A penguin on our show robot holds a wooden staff. We need the white hand piece between its flipper and the staff.

The datum is the centre of the staff's upper end, with z down along the staff; x and y lie across it. The staff is 12 mm thick and weighs about 0.2 N. A magnet, 6 mm across and 3 mm thick, sits flush in its end, and a matching one is supplied for the hand piece. The crew draws the staff out along z.

The flipper is a tapering oval blade. Its axis runs from x 28, y -48, z -79 to its tip at x -30, y 7, z -12. The blade is about 34 × 14 mm at two thirds of its length and 24 × 11 mm near the tip, its long side along (0.36, 0.85, -0.39). The hand piece stays on it for good.

Two a year, indoors.

The flipper crosses the staff's line at a skew angle, so its seat is a free shape. Printing makes that without tooling: sintered PA12, painted.

The body is a flat block, 42 mm wide, 44 mm long and 16 mm thick, with 6 mm rounded corners. It narrows toward the staff. Its upper part carries a seat cut to the flipper's own form with a 0.15 mm gap for glue. The seat runs out over one face, so the blade can be laid in from the side.

The staff enters a 12.3 mm bore, 14 mm deep, with 0.15 mm of play all round. The bore takes side knocks, and the magnet only has to hold the staff up. The magnet is glued into a 6.2 mm pocket, 3 mm deep, in the bore's floor, flush, so the two magnets meet face to face. The pocket is 0.2 mm wider than the magnet, which without glue would leave with the staff. A straight pull parts them.

CAD program (FreeCAD, mm):

```python
"""Grip. Is glued under the small penguin's flipper, and takes the staff's top."""

import FreeCAD as App
import Part
from FreeCAD import Vector

GLUE_GAP = 0.15
PIN_PLAY = 0.3
SMALL = dict(at=(-80, -236, 228), turn=(0, 0, -8))
FLIPPER_ROWS = [(0, 0.25), (0.05, 0.65), (0.18, 0.95), (0.4, 1), (0.65, 0.85), (0.85, 0.6), (0.96, 0.35), (1, 0.12)]  # share of the length and of the full size
FLIPPERS = {  # shoulder, tip, the way its flat side faces, width, thickness
    "small right": ((-36, -6, 134), (-112, -56, 82), (-0.4, -0.2, 1), 40, 16),
}
STAFF_D, STAFF_TOP, STAFF_FOOT = 12, (-174, -266, 290), (-270, -204, 42)
GRIP_W, GRIP_H, GRIP_T, GRIP_IN = 42, 44, 16, 14
MAGNET_T = 3
MAGNET_HOLE = 6.2


def stand(bird):
    x, y, z = bird["turn"]
    turn = App.Rotation(Vector(1, 0, 0), x) * App.Rotation(Vector(0, 1, 0), y) * App.Rotation(Vector(0, 0, 1), z)
    return App.Placement(Vector(*bird["at"]), turn)


STAFF_WAY = Vector(*STAFF_FOOT) - Vector(*STAFF_TOP)
STAFF = App.Placement(
    Vector(*STAFF_TOP),
    App.Rotation(Vector(0, -1, 0).cross(STAFF_WAY), Vector(), STAFF_WAY, "ZXY"))


def blade(name, grow=0.0, rows=FLIPPER_ROWS):
    """A flipper before it is fitted to the body."""
    root, tip, facing, width, thick = FLIPPERS[name]
    way, sections = Vector(*tip) - Vector(*root), []
    along = App.Placement(
        Vector(*root),
        App.Rotation(way.cross(Vector(*facing)), Vector(), way, "ZXY"))
    for share, size in rows:
        section = Part.Ellipse(
            Vector(0, 0, share * way.Length),
            width * size / 2 + grow,
            thick * (0.15 + 0.85 * size) / 2 + grow)
        sections.append(Part.Wire(section.toShape()))
    solid = Part.makeLoft(sections, True, False, False, 8)
    return solid.transformed(along.toMatrix())


side = Part.makePolygon([Vector(x, -GRIP_T / 2, z) for x, z in [
    (-GRIP_W / 2, GRIP_IN - GRIP_H), (GRIP_W / 2, GRIP_IN - GRIP_H), (GRIP_W / 2, 0),
    (STAFF_D, GRIP_IN), (-STAFF_D, GRIP_IN), (-GRIP_W / 2, 0), (-GRIP_W / 2, GRIP_IN - GRIP_H)]])
grip = Part.Face(side).extrude(Vector(0, GRIP_T, 0))
grip = grip.makeFillet(6, [e for e in grip.Edges if e.BoundBox.YLength > GRIP_T / 2])
grip = grip.cut(Part.makeCylinder((STAFF_D + PIN_PLAY) / 2, GRIP_IN))
grip = grip.cut(Part.makeCylinder(MAGNET_HOLE / 2, MAGNET_T, Vector(0, 0, -MAGNET_T)))

# seat for the flipper, run out over the edge
seat = blade("small right", GLUE_GAP).transformed((STAFF.inverse() * stand(SMALL)).toMatrix())
for shift in (Vector(0, 0, 0), Vector(0, GRIP_T / 2, -1)):
    grip = grip.cut(seat.translated(shift))

result = grip
Part.show(result)
```
